The hoist carries 750 kg between two equal hooks, so 40,000 a year. Each swivels in a split yoke. Take the yoke's face as y = 0, the load line as x = 0, and the hook's mouth on the -x side.

The yoke's cavity is 15 mm across down to y = -7.75, then 25 mm down to y = -16.5, then a shallow cone. The yoke closes round the hook after it is in place.

A spring latch pivots on an M4 screw at (-13.5, 16.5). It is a channel 14 mm wide, reaching 44 mm from the pivot, its back 7 mm behind it. Spring coils between its cheeks leave 4.2 mm for the hook. It swings 47 degrees into the bowl, and a 22 mm bar must then pass. When shut it rests on the hook's tip.

Pull is 7.4 kN, 11 kN at proof. A hook must bend before it breaks.

A hook that bends before it breaks calls for a tough steel: 42CrMo4, drop forged so the grain follows the curve, tempered to about 38 HRC and powder coated.

The shank ends in a forged 24 mm head on a 14 mm neck. The split yoke traps it, so there is no thread to weaken the neck, which sees 7,360 / 154 = 48 MPa. A 24 mm collar sits outside the yoke.

The bowl is 37 mm across. The back is the hardest worked section, 26.5 mm deep and about 20 mm thick, fullest toward the inside where the pull is highest. Taken as a straight beam it sees about 190 MPa; the curve adds to that, still far below yield. The tip flares outward to lead the bar in, and past the open latch there is nearly 25 mm.

A 3.6 mm lug carries the latch screw. At 4 mm, about 0.1 mm of powder on each face would already fill the 4.2 mm between the spring's coils, and a drop forging varies by some tenths besides. So the lug's faces are coined to 3.6 ± 0.2 mm before hardening. With the powder that is 4 mm at most, which leaves at least 0.1 mm a side. Everything is symmetrical about one flat parting plane, and the lug has 7 degrees of draft.

The model, in FreeCAD:

```python
"""Hook."""

import math

import FreeCAD as App
import Part
from FreeCAD import Vector

PLAY = 0.2  # of the latch screw in its drilled hole
HOOK = [((-10, 3), (10, 3), 10), ((-9.8, 12), (10.5, 11), 9.5), ((-5.5, 23.5), (15.5, 19), 9.5), ((3.5, 33.5), (28, 26), 10),
        ((13.5, 44.5), (39.5, 38), 10.5), ((18.5, 57.5), (45, 57), 11), ((15.5, 69.5), (37.5, 83), 11), ((8, 75.5), (19, 98.5), 11),
        ((-1.5, 77.5), (-3, 101.5), 10.5), ((-10.5, 74), (-23, 93), 10), ((-16.5, 67.5), (-34, 80), 9), ((-18.5, 60), (-38, 66), 8),
        ((-20.5, 53), (-40, 56), 7), ((-29.5, 45.5), (-42, 47.5), 5.2), ((-36, 40), (-42.5, 41), 3), ((-39, 38), (-42, 38.5), 1.4)]  # inner edge, outer edge, nominal half thickness, of which the curved side reaches 92%
COLLAR_D = 24
NECK_D = 14
HEAD_D = 24
NECK_L = 8
HEAD_L = 8
DRAFT = 7
LATCH_AT = (-13.5, 16.5)
LATCH_SCREW_D = 4
LUG_R = 5
LUG_T = 3.6  # coined, before powder; the latch spring's coils leave 4.2


def directions(points, i):
    """Unit vectors from a corner of a closed polygon to the corners before and after it."""
    before = points[i - 1] - points[i]
    after = points[(i + 1) % len(points)] - points[i]
    return before.normalize(), after.normalize()


def outline(corners):
    """A face from corners (x, y, radius)."""
    points = [Vector(x, y, 0) for x, y, _ in corners]
    ends = []
    arcs = []
    for i, (_, _, radius) in enumerate(corners):
        point = points[i]
        if not radius:
            ends.append((point, point))
            arcs.append(None)
            continue
        before, after = directions(points, i)
        half = before.getAngle(after) / 2
        start = point + before * (radius / math.tan(half))
        end = point + after * (radius / math.tan(half))
        middle = point + (before + after).normalize() * (radius / math.sin(half) - radius)
        ends.append((start, end))
        arcs.append(Part.Arc(start, middle, end).toShape())

    edges = []
    for i, arc in enumerate(arcs):
        edges.append(Part.LineSegment(ends[i - 1][1], ends[i][0]).toShape())
        if arc:
            edges.append(arc)
    return Part.Face(Part.Wire(edges))


def turned(profile):
    """A body of revolution from corners (radius, place along the Y axis), some with a fillet as a third number."""
    face = outline([(*corner, 0)[:3] for corner in profile])
    return face.revolve(Vector(0, 0, 0), Vector(0, 1, 0), 360)


def shank_profile():
    """Collar, neck and head of the hook."""
    neck, head = NECK_D / 2, HEAD_D / 2
    top = [(0, 16), (COLLAR_D / 2, 5.5, 2), (COLLAR_D / 2, 2, 1.5), (neck, 0.8, 2)]
    return top + [(neck, -NECK_L, 1.5), (head, -NECK_L - 0.9, 1.5), (head, -NECK_L - HEAD_L, 2.5), (0, -NECK_L - HEAD_L - 2)]


def bezier(poles):
    curve = Part.BezierCurve()
    curve.setPoles(poles)
    return curve.toShape()


def hook_section(inner, outer, half):
    """The closed wire across the hook from its inner to its outer edge."""
    start = Vector(*inner, 0)
    across = Vector(*outer, 0) - start
    side = [(start + across * u, Vector(0, 0, v * half)) for u, v in ((0, 0), (0.07, 1.05), (0.45, 1.25), (0.92, 0.75), (1, 0))]
    return Part.Wire([bezier([p + z for p, z in side]), bezier([p - z for p, z in reversed(side)])])


def make_lug():
    """The latch lug around the origin, drafted both ways from its middle plane."""
    height = LUG_T / 2
    inset = height * math.tan(math.radians(DRAFT))
    upper = Part.makeCone(LUG_R, LUG_R - inset, height)
    lower = Part.makeCone(LUG_R - inset, LUG_R, height, Vector(0, 0, -height))

    # the web starts inside the round and ends inside the hook
    web = [Vector(x, y, 0) for x, y in ((-0.9, 4.8), (-3, -3.92), (5, -10), (12, 0), (9, 7))]
    narrow = []
    for i, point in enumerate(web):
        before, after = directions(web, i)
        narrow.append(point + (before + after) * (inset / math.sin(before.getAngle(after))))

    sections = []
    for points, z in ((narrow, -height), (web, 0), (narrow, height)):
        placed = [p + Vector(0, 0, z) for p in points]
        sections.append(Part.makePolygon(placed + placed[:1]))
    return upper.multiFuse([lower, Part.makeLoft(sections, True, True)]).removeSplitter()


def make_hook():
    hook = Part.makeLoft([hook_section(*section) for section in HOOK], True, False, False, 8)
    hook = hook.fuse(turned(shank_profile()))

    lug = make_lug()
    lug.translate(Vector(*LATCH_AT, 0))
    hook = hook.fuse(lug)

    screw = Part.makeCylinder((LATCH_SCREW_D + PLAY) / 2, 2 * COLLAR_D, Vector(*LATCH_AT, -COLLAR_D))
    return hook.cut(screw).removeSplitter()


result = make_hook()
Part.show(result)
```
